A robotic mower drives its nose over the tongue of a charging dock. This part steers the tongue under two spring contacts and holds them in line.

Datum: midway between the contact posts, on the chassis floor's underside; y forward, z up.

- Tongue: 40 wide, 12 thick, upper face at z = -9, end at y = 17 when docked. It may arrive 30 mm off centre.
- Posts: x = ±10, y = 0; flange 11 x 1.5 under the floor, then 7 mm across down to z = -3.
- Contact feet: 10 wide, 12 long, seated at z = -3; the leaves run forward and must not turn.
- Fixing holes in the floor: 3.2 mm, x = ±31, y = 22.
- Chassis bosses to avoid: 9 mm across, x = ±22, y = 3.
- Room: y up to 81, z down to -29. The chassis floor ends at y = 44; ahead of it the space above is free up to z = 15.
- Worst push on one side: 130 N.
- Wet, 21 V between the contacts; 20,000 a year.

The tongue has to be caught 30 mm off centre and then held to a few millimetres. Two wings spread forward to a mouth about 109 mm wide, which allows (109 - 40) / 2 = 34 mm. Behind them, two ribs form a 45 mm channel.

PP-GF30 is stiff, insulates and takes up hardly any water. Injection moulding makes the funnel in one piece. A solid wing would be 7.6 mm thick and sink, so each is cored from above to walls of 2.1 mm. With 130 N acting 18 mm below the roof, the wing's whole section sees about 6 MPa, provided that both its walls are held at the top.

A plain roof would not hold them, and PP-GF30 should see no more than about 30 MPa under repeated pushes. Only the wing's inner wall would join the roof, and its 2.1 mm would see up to 130 x 18 / (41 x 2.1² / 6) = 78 MPa. The roof has no floor above it there: its 3 mm alone would see 130 x 19.5 / (41 x 3² / 6) = 41 MPa. So the roof has three ribs on top, 2 mm thick and 8 mm high, at y = 54, 61 and 68, which run on through the hollows, down to their bottoms, to the wings' outer walls, so that both walls bear the push. Counted alone, 11 mm high with the roof's 3 mm, the ribs see 130 x 23.5 / (3 x 2 x 11² / 6) = 25 MPa. Their places leave about 3 mm or more for the mould's cores at the hollows' ends.

The channel ribs are 2.8 mm thick and 37 mm long, and alone would see 130 x 18 / (37 x 2.8² / 6) = 48 MPa, or more where the tongue's corner presses near their rear ends. So each has two gussets on its outer side, 2.4 mm thick, at y = 15 and 28, 10 mm long at the roof and tapering to 2 mm at z = -24; the roof stays 74 mm wide as far as y = 30 to carry them. Even if the rear gusset and half the rib take the whole push, their worst section, 6 mm below the roof, has a modulus of 62 mm³ and sees 130 x 12 / 62 = 25 MPa.

The 3 mm roof sets the contact seat level with the posts' ends. It has 8 mm holes for the posts and recesses of 11.8 x 1.5 for their flanges. Ribs 2.5 mm high leave 0.3 mm beside each contact foot and stop it turning. Near the posts the roof narrows to 34 mm, to pass between the chassis bosses.

CAD program (CadQuery, mm):

```python
"""Dock guide. The funnel that leads the dock's tongue under the charge contacts.

Drawn in the mower's frame, whose axes point as in the brief; the brief's datum lies at (0, 343, 114).
"""

from math import atan2, degrees, hypot, radians, tan
import cadquery as cq

CLEAR = 4.4
ROOT = 0.8
FLOOR = 114
BLOCK_Z = 85
GUIDE_Z, GUIDE_SCREW, WING = 111, (31, 365), ((26, 391), (57, 417.5))
CONTACT_AT = (10, 343)
CONTACT_W = 10
CONTACT_RUNS = (12, 22, 9)  # foot, leaf and lead-in
CONTACT_PLAY, CONTACT_RIB = 0.3, (1.6, 2.5)  # ribs round each foot keep the leaves from turning
STUD_NOSE = 7
STUD_FLANGE = (11, 1.5)
BRACES, BRACE_H = (397, 404, 411), 8  # ribs on the roof, which tie in the wings' outer walls
GUSSETS = (358, 371)  # on the outer side of the channel's ribs, clear of the screw's head


def slope(angle):
    return tan(radians(angle))


def whole(half):
    """The corners of a symmetric outline, from its right half."""
    return [*half, *[(-p[0], *p[1:]) for p in reversed(half)]]


def both(body):
    return body.union(body.mirror("YZ"))


def prism(plane, corners, depth, grow=0):
    """A prism that reaches depth to either side of a plane, round corners (x, y) or (x, y, radius) moved outward by grow."""
    profile = cq.Workplane(plane).workplane(offset=-depth).polyline([c[:2] for c in corners]).close()
    if grow:
        profile = profile.offset2D(grow)
    body = profile.extrude(2 * depth)
    for x, y, r in [c for c in corners if len(c) > 2]:
        corner = cq.selectors.NearestToPointSelector(plane.toWorldCoords((x, y)).toTuple())
        body = body.edges(cq.selectors.ParallelDirSelector(plane.zDir)).edges(corner).fillet(r + grow)
    return body


def rib(at, heading, profile, t, root, draft=0.6, grow=0):
    """An upright plate whose profile (run, z) starts at a point and runs along a heading; it is t thick at z = root, and thins away from there."""
    zs, runs = [p[1] for p in profile], [p[0] for p in profile]
    side = [(t / 2 - abs(z - root) * slope(draft), z) for z in (min(*zs, root) - 0.5, root, max(*zs, root) + 0.5)]
    wedge = (
        cq.Workplane("XZ", origin=(0, min(runs) - 1, 0))
        .polyline(whole(side))
        .close()
        .extrude(-(max(runs) - min(runs) + 2))
    )
    return (
        prism(cq.Plane.named("YZ"), profile, t, grow)
        .intersect(wedge)
        .rotate((0, 0, 0), (0, 0, 1), heading - 90)
        .translate((at[0], at[1], 0))
    )


def brace(at, low):
    """A rib across the roof that ends over the wings' outer walls; it is 2 mm thick at the roof's top, and thins upward."""
    (x0, y0), (x1, y1) = WING
    end = x0 + (at - y0) * (x1 - x0) / (y1 - y0) + 5.5
    return rib((0, at), 0, whole([(end, low), (end - 1, FLOOR + BRACE_H)]), 2.6, BLOCK_Z)


(x0, y0), (x1, y1) = WING
run, heading = hypot(x1 - x0, y1 - y0), degrees(atan2(y1 - y0, x1 - x0))
wing = [(0, FLOOR - 1), (0.5, BLOCK_Z + 1), (run - 16, BLOCK_Z + 1, 6), (run - 1, 98, 4), (run, FLOOR - 1)]
(x, y), half, (t, high) = CONTACT_AT, CONTACT_W / 2 + CONTACT_PLAY, CONTACT_RIB
heel = y - CONTACT_RUNS[0] / 2 - CONTACT_PLAY
roof = [(17, heel - 2, 1), (17, 355, 2), (37, 355, 4), (37, 373, 3), (28, 375, 2), (28, y0 - 5), (x1 + 4, y1 - 3, 2), (x1 - 1.5, y1 + 3.3, 2)]
plate = cq.Workplane("XY", origin=(0, heel - 10, GUIDE_Z)).box(
    2 * (x1 + 10), y1 - heel + 20, FLOOR - GUIDE_Z, centered=(True, False, False)
)
# the inside corners where ribs meet the plate's underside, without the plate's own rim
roots = cq.selectors.BoxSelector((-x1 - 5, heel, GUIDE_Z - 0.1), (x1 + 5, y1 + 5, GUIDE_Z + 0.1))

funnel = plate.union(both(rib((x0, y0), heading, wing, 7.6, GUIDE_Z))).edges(roots).fillet(ROOT)

channel = rib((x0 - 2, 0), 90, [(356, FLOOR - 1), (357, BLOCK_Z + 2), (y0 + 2, BLOCK_Z + 2), (y0 + 2.5, FLOOR - 1)], 2.8, GUIDE_Z)
guide = plate.union(both(channel)).edges(roots).fillet(1)
guide = guide.union(funnel)
guide = guide.intersect(prism(cq.Plane.named("XY", (0, 0, FLOOR)), whole(roof), FLOOR - BLOCK_Z))

hollow = rib((x0, y0), heading, [(-0.1, FLOOR + 3), *wing[1:-1], (run + 0.3, FLOOR + 3)], 3.4, GUIDE_Z + 4, grow=-2.2)
for at in BRACES:
    hollow = hollow.cut(brace(at, BLOCK_Z))  # the braces run on through the hollows
guide = guide.cut(both(hollow))

for at in BRACES:
    guide = guide.union(brace(at, FLOOR - 1))
for at in GUSSETS:
    gusset = rib((x0 - 2, at), 0, [(0, BLOCK_Z + 5), (3, BLOCK_Z + 5), (12, GUIDE_Z + 1), (0, GUIDE_Z + 1)], 2.4, GUIDE_Z)
    guide = guide.union(both(gusset))

# the ribs round the contacts' feet, drafted inside and out
spread = 2 * high * slope(1)
nest = (
    cq.Workplane("YX", origin=(x, (heel - t + 354) / 2, GUIDE_Z))
    .placeSketch(cq.Sketch().rect(354 - heel + t, 2 * (half + t)).vertices().fillet(1))
    .extrude(high, taper=1)
)
foot = (
    cq.Workplane("XY", origin=(x, (heel + 356) / 2, GUIDE_Z - high))
    .rect(2 * half + spread, 356 - heel + spread)
    .extrude(high, taper=1)
)
guide = guide.union(both(nest.cut(foot)))

result = (
    guide.copyWorkplane(cq.Workplane("XY", origin=(0, 0, FLOOR)))
    .pushPoints(whole([GUIDE_SCREW]))
    .hole(CLEAR)
    .pushPoints(whole([CONTACT_AT]))
    .cboreHole(STUD_NOSE + 1, STUD_FLANGE[0] + 0.8, STUD_FLANGE[1])
)
```
